- Job: closes the front bays of a small conveyor frame, at two heights. The low rail lies on the base plate as a sill; the high one ties two posts together at mid-height. One piece should serve both.
- Posts: 20 mm slotted profile with 6 mm slots. The faces that look at each other are 315 apart.
- Base plate, 10 thick: one M5 thread midway between the posts, 10 behind their front faces.
- At mid-height, bought corner brackets sit above and below each end. They are 20 wide, with an M4 hole 18 from the corner, and take slot nuts for 6 mm slots.
- Load: a hand leaning on the high rail, 200 N at its middle.
- Dry classroom, in plain view.
- 240 a year.

The brackets want a 6 mm slot above and below, and the posts already have that section, so I use the same 20 × 20 profile in 6063-T6. It is sawn to 315, the full gap, and anodised. Flat bar would need tapped holes for every bracket.

For the sill I drill one Ø5.5 hole straight down through the middle. An M5 × 25 screw bears on the slot's lips, since its 8.5 head is wider than the 6 mm opening, and leaves 5 mm in the plate's thread. The high rail carries the same hole unused, which is cheaper than keeping two pieces apart.

The ends stay plain: the brackets hold the high rail, and the screw holds the sill. With 200 N at mid-span the bending moment is at most 200 × 315/4 = 15,750 N·mm, little for this section.

CAD program (CadQuery, mm):

```python
"""Side rail."""

import cadquery as cq

CLEARANCE = {2.5: 2.9, 3: 3.4, 4: 4.5, 5: 5.5, 6: 6.6, 8: 9}
BAR = 20
RAIL_SEAT = 6.5  # depth of the 6 mm slot, down to the profile's core
FRAME_HALF = 675
MID_POST_X = 330
CORNER_X = FRAME_HALF - BAR / 2
SIDE_BAY = CORNER_X - MID_POST_X - BAR


def slot_outline(opening, lip, width, shoulder, floor_width, depth):
    """A T-slot that goes down from v = 0."""
    half = [(opening / 2, 1), (opening / 2, -lip), (width / 2, -lip), (width / 2, -shoulder), (floor_width / 2, -depth)]
    return half + [(-u, v) for u, v in half[::-1]]


SLOT_6 = slot_outline(6, 1.8, 10.4, 3.4, 4.2, RAIL_SEAT)


def bar(length):
    """A sawn profile along X about the origin, with a slot in each face and a screw port."""
    body = cq.Workplane("YZ").rect(BAR, BAR).extrude(length / 2, both=True).edges("|X").fillet(1)
    slot = (
        cq.Workplane("YZ", origin=(0, 0, BAR / 2))
        .polyline(SLOT_6)
        .close()
        .extrude(length / 2, both=True)
    )
    for angle in (0, 90, 180, 270):
        body = body.cut(slot.rotate((0, 0, 0), (1, 0, 0), angle))
    return body.faces(">X").workplane(origin=(0, 0, 0)).hole(4.2)


result = bar(SIDE_BAY).faces(">Z").workplane(origin=(0, 0, 0)).hole(CLEARANCE[5], BAR)
```
